The sump of a drone's spray tank needs a threaded outlet. The tank is moulded polyethylene with a 2.5 mm wall, and its underside has a 20 mm hole near the middle, in a flat 45 mm across. From below, a hose elbow screws in with a G1/4 stud 11 mm long and seals with an O-ring on the face around the thread. The tank should run empty through it. There is no pump pressure here, only the liquid's own head and the tug of a 12 mm hose, but pesticides and fertilisers stand in the joint for hours, and a leak would drip on the crop. 400 are wanted a year.

A 2.5 mm wall can't hold a G1/4 thread, and glue doesn't hold on polyethylene. The boss is therefore HDPE like the tank, so that the two can be spin welded into one piece without a gasket. It is round for that reason too, and is turned from bar at this number.

A 19.9 mm spigot, 2 mm long, centres it in the hole. The weld melts some of the joint away and the boss sinks in by as much, usually 0.5 mm, which brings the spigot's end level with the tank's inner floor. A spigot as long as the wall is thick would leave a rim 0.5 mm high, which holds liquid back. If the shop's weld takes another depth, the spigot's length must follow it. The 34 mm flange gives a weld ring of 34² − 20² times π/4, about 590 mm², and fits on the flat with room around it.

The flange is 10 mm thick. With the spigot that makes 12 mm of thread, enough for the whole 11 mm stud. The lower face is faced smooth, since the elbow's O-ring seals there.

The part in FreeCAD (millimetres):

```python
"""Outlet boss."""

import FreeCAD as App
import Part
from FreeCAD import Vector

BREAK = 0.5  # the spigot's lead-in chamfer
TANK_WALL = 2.5
WELD_DEPTH = 0.5  # the boss sinks in by this much as it is welded
SPIGOT_L = TANK_WALL - WELD_DEPTH  # ends level with the tank's inner floor after the weld
OUTLET_D = 20
OUTLET_FLANGE = 34
OUTLET_H = 10
G14 = (13.16, 1.337, 11.8, 11)


def half_section(points):
    """The section of a round piece: (radius, height) about z."""
    corners = [Vector(r, 0, z) for r, z in points]
    return Part.Face(Part.makePolygon(corners + corners[:1]))


OUTLET_OUTSIDE = [(OUTLET_D / 2 - 0.55, SPIGOT_L), (OUTLET_D / 2 - 0.05, SPIGOT_L - BREAK), (OUTLET_D / 2 - 0.05, 0), (OUTLET_FLANGE / 2, 0), (OUTLET_FLANGE / 2, -OUTLET_H)]

boss = half_section([(G14[0] / 2, SPIGOT_L), *OUTLET_OUTSIDE, (G14[0] / 2, -OUTLET_H)]).revolve(Vector(0, 0, 0), Vector(0, 0, 1), 360)

result = boss
Part.show(result)
```
